One half-round panel closes the starboard side of a flooded hull, 900 mm in diameter, over aluminium frames of 444.9 mm radius. Datum: the panel's fore end, x running aft, and the hull's upright centre plane. The next panels begin at x = −2 and at 1159.5, and the port panel needs a 2 mm seam at top and bottom.

M6 threads wait at x = 79, 279, 479, 679, 879 and 1079, in one row 3.4 degrees from the top and one 3.4 degrees from the bottom. A lifting lug, 200 mm long and 20 mm thick, comes up through the top seam, centred at x = 459.

Foam fills the hull behind the panel, out to a radius of 444.5 mm, and frame plates stand from x = 372 to 412. The lowest open channel between the foam blocks, 62 mm wide and 14 mm deep, runs along the hull 30 degrees from the bottom.

Water must drain out fast on recovery. The panel sees no pressure difference, only flow and handling, but goes from hot sun to 2 °C and 30 MPa. We need two a year.

Two panels a year don't pay for a finished mould, so flat 5 mm ASA sheet is bent hot over a drum and drilled in a jig. The price is movement: ASA shrinks by an estimated 0.36 % against aluminium at depth.

Only the top screw at x = 479 fixes the panel, in a countersunk hole. It stands 20 mm from the lug's middle, so the lug's notch hardly shifts; that notch is 204 mm long and clears the lug by 2 mm.

The other holes slide round 8 mm shoulders. In the top row the farthest is 600 mm away and needs 2.2 mm; 13 mm holes give 2.5. The bottom row is half the girth away and needs 5.3 mm; 22 mm holes give 7.

In hot sun the panel grows instead, by an estimated 0.2 %. That moves its bottom edge by 2.8 mm, so this edge stands 3 mm from the centre plane; at 1 mm, half the seam asked for, it would butt against the port panel. The port panel's designer is asked to cut that panel's bottom edge back by 2 mm too, which makes the seam 6 mm. The 2 mm asked for can't be kept there, as the two panels together grow by 5.6 mm.

Five 25 mm drains lie 30 degrees from the bottom, over the open channel, whose 14 mm of depth let each drain through its full 491 mm². At 10 degrees they would lie lower, but foam 0.5 mm behind the skin would leave each only 39 mm². Four stand midway between the screws; the second is at x = 340, as midway, at x = 379, it would lie mostly on a frame.

CAD program (build123d, mm):

```python
"""Aft starboard cover."""

import math
from collections import namedtuple
from functools import cache
from build123d import *

HULL_R = 450
SKIN = 5
TAIL_ROOT = 2720
NOSE_ROOT = 5620
MID = (TAIL_ROOT + NOSE_ROOT) / 2
SEAM = 1
BOTTOM_SEAM = 3  # from the centre plane; in hot sun the bottom edge moves 2.8 toward it
Slide = namedtuple("Slide", "skin hole head")
SHORT_SLIDE = Slide(SKIN, 13, 18)  # 2.5 each way; the top row needs 2.2
LONG_SLIDE = Slide(SKIN, 22, 30)  # 7 each way; the bottom row needs 5.3
TUBE_HALF = 1140
RING_COLLAR = 20
BULKHEAD_S = TUBE_HALF + RING_COLLAR  # from the middle
SPINE_SCREW_ANGLE = 3.4
COVER_L, COVER_SCREW_PITCH = BULKHEAD_S - 2 * SEAM, 200
LUG_L = 200
LUG_T = 20
ARRAY_X = 4810
ARRAY_ANGLE = -15
DOCK_X = 4060
LATCH_X = 350
LUG_X = [DOCK_X - LATCH_X, DOCK_X + LATCH_X]
CLEAR = {3: 3.4, 4: 4.5, 5: 5.5, 6: 6.6, 8: 9, 10: 11, 12: 13.5, 16: 17.5}
SUNK_BY = 0.25  # a countersunk head under its face
Bore = namedtuple("Bore", "at way d deep sink tap pitch thread ream", defaults=(0, 0, 0, 0, False))


def sin(a):
    return math.sin(math.radians(a))


def cos(a):
    return math.cos(math.radians(a))


def tan(a):
    return math.tan(math.radians(a))


def polar(r, a, z=0):
    return Vector(r * cos(a), r * sin(a), z)


def about_hull(x, r, a):
    """A point at station x; a runs from port over the top."""
    return Vector(x, r * cos(a), r * sin(a))


def facing(at, way):
    return Plane(Vector(at), z_dir=Vector(way)).location


def plain(points, way, d, deep, sink=0):
    return [Bore(Vector(p), Vector(way), d, deep, sink) for p in points]


def clear(points, way, size, deep, sunk=False):
    return plain([Vector(p) + Vector(way) * SUNK_BY * sunk for p in points], way, CLEAR[size], deep, 2.24 * size * sunk)


def corners(points):
    """An outline's points, each with the middle of the arc that leads to it, if any. A third number is a chamfer, or if negative a radius."""
    out = []
    for k, p in enumerate(points):
        here = Vector(*p[:2])
        if len(p) == 2:
            out.append((here, None))
            continue
        back, on = ((Vector(*points[j % len(points)][:2]) - here).normalized() for j in (k - 1, k + 1))
        half = back.get_angle(on) / 2
        cut = p[2] if p[2] > 0 else -p[2] / tan(half)
        middle = None if p[2] > 0 else here + (back + on).normalized() * -p[2] * (1 / sin(half) - 1)
        out += [(here + back * cut, None), (here + on * cut, middle)]
    return out


def outline(points, plane=Plane.XY):
    marks = corners(points)
    edges = [Edge.make_three_point_arc(a, via, b) if via else Edge.make_line(a, b) for (a, _), (b, via) in zip(marks, marks[1:] + marks[:1]) if (b - a).length > 1e-6]
    face = Face(Wire(edges))
    return plane * (face if face.normal_at().Z > 0 else -face)


@cache
def hole_shape(d, deep, sink, tap, thread):
    mouth = max(d, sink, tap) / 2
    side = [(mouth, 0), (d / 2, (d - sink) / 2)] if sink else [(mouth, -thread), (d / 2, -thread)] if tap and thread < deep else []
    wall = mouth if tap and thread >= deep else d / 2
    lead = min(mouth, 12) if d < 45 else 0
    return Solid.revolve(outline([(0, lead), (mouth, lead), *side, (wall, -deep), (0, -deep - 0.3 * d)], Plane.XZ), 360, Axis.Z).rotate(Axis.Z, 20)


def drill(holes):
    if holes:
        add([facing(h.at, -h.way) * hole_shape(h.d, h.deep, h.sink, h.tap, h.thread) for h in holes], mode=Mode.SUBTRACT)


def rolled(r, t, half_angle, length):
    """A sheet rolled about x to the inside radius r, its middle toward +y."""
    with BuildPart() as part:
        with BuildSketch(Plane.YZ):
            Circle(r + t)
            Circle(r, mode=Mode.SUBTRACT)
            add(outline([(0, 0), *(tuple(polar(2 * (r + t), a))[:2] for a in (-half_angle, 0, half_angle))]), mode=Mode.INTERSECT)
        extrude(amount=length)
    return part.part


def skin_hole(at, way, skin, slide):
    """A wide hole where the panel slides, else a countersunk one."""
    return (plain([at], way, slide.hole, skin + 1) if slide else clear([at], way, 6, skin + 1, True))[0]


COVER_SCREW_X = [COVER_L / 2 + COVER_SCREW_PITCH * (k - 2.5) for k in range(6)]
PANEL_HALF_ANGLE = 90 - math.degrees(SEAM / HULL_R)
LUG_NOTCH = (LUG_L + 4, LUG_T / 2 + 2)
DRAIN_D, DRAIN_ANGLE = 25, -60  # over the open channel between the foam blocks
DRAIN_X = [179, 340, 579, 779, 979]  # the second keeps clear of the frame, which begins at 372
COVER_DRAINS = plain([about_hull(x, HULL_R, DRAIN_ANGLE) for x in DRAIN_X], -about_hull(0, 1, DRAIN_ANGLE), DRAIN_D, SKIN + 1)
ARRAY_SCREW_X = [-360, -120, 120, 360]


def cover_hole(k, side):
    """The third screw of the top row fixes a cover."""
    angle, slide = side * (90 - SPINE_SCREW_ANGLE), LONG_SLIDE if side < 0 else None if k == 2 else SHORT_SLIDE
    return skin_hole(about_hull(COVER_SCREW_X[k], HULL_R, angle), -about_hull(0, 1, angle), SKIN, slide)


COVER_HOLES = [cover_hole(k, side) for k in range(len(COVER_SCREW_X)) for side in (1, -1)]
Cover = namedtuple("Cover", "place lug holes")


def cover_plan(fore, side):
    """A cover is drawn as a port one; those to starboard are turned end for end."""
    aft_edge = MID + SEAM if fore else MID - SEAM - COVER_L
    local = lambda x: x - aft_edge if side > 0 else aft_edge + COVER_L - x
    inside = [clear([about_hull(local(ARRAY_X + x), HULL_R - SKIN, ARRAY_ANGLE)], about_hull(0, 1, ARRAY_ANGLE), 6, SKIN + 1, True)[0] for x in ARRAY_SCREW_X if fore]
    return Cover(Pos(aft_edge) if side > 0 else Pos(aft_edge + COVER_L) * Rot(0, 0, 180), local(LUG_X[fore]), COVER_HOLES + inside)


COVERS = {f"{'Fore' if fore else 'Aft'} {'port' if side > 0 else 'starboard'} cover": cover_plan(fore, side) for fore in (1, 0) for side in (1, -1)}
name = "Aft starboard cover"

plan = COVERS[name]
with BuildPart() as part:
    add(rolled(HULL_R - SKIN, SKIN, PANEL_HALF_ANGLE, COVER_L))
    with Locations((plan.lug, 0, HULL_R)):
        Box(LUG_NOTCH[0], 2 * LUG_NOTCH[1], 4 * SKIN, mode=Mode.SUBTRACT)
    with Locations((COVER_L / 2, 0, -HULL_R)):
        Box(COVER_L + 2, 2 * BOTTOM_SEAM, 4 * SKIN, mode=Mode.SUBTRACT)
    drill(plan.holes + COVER_DRAINS)

result = part.part
```
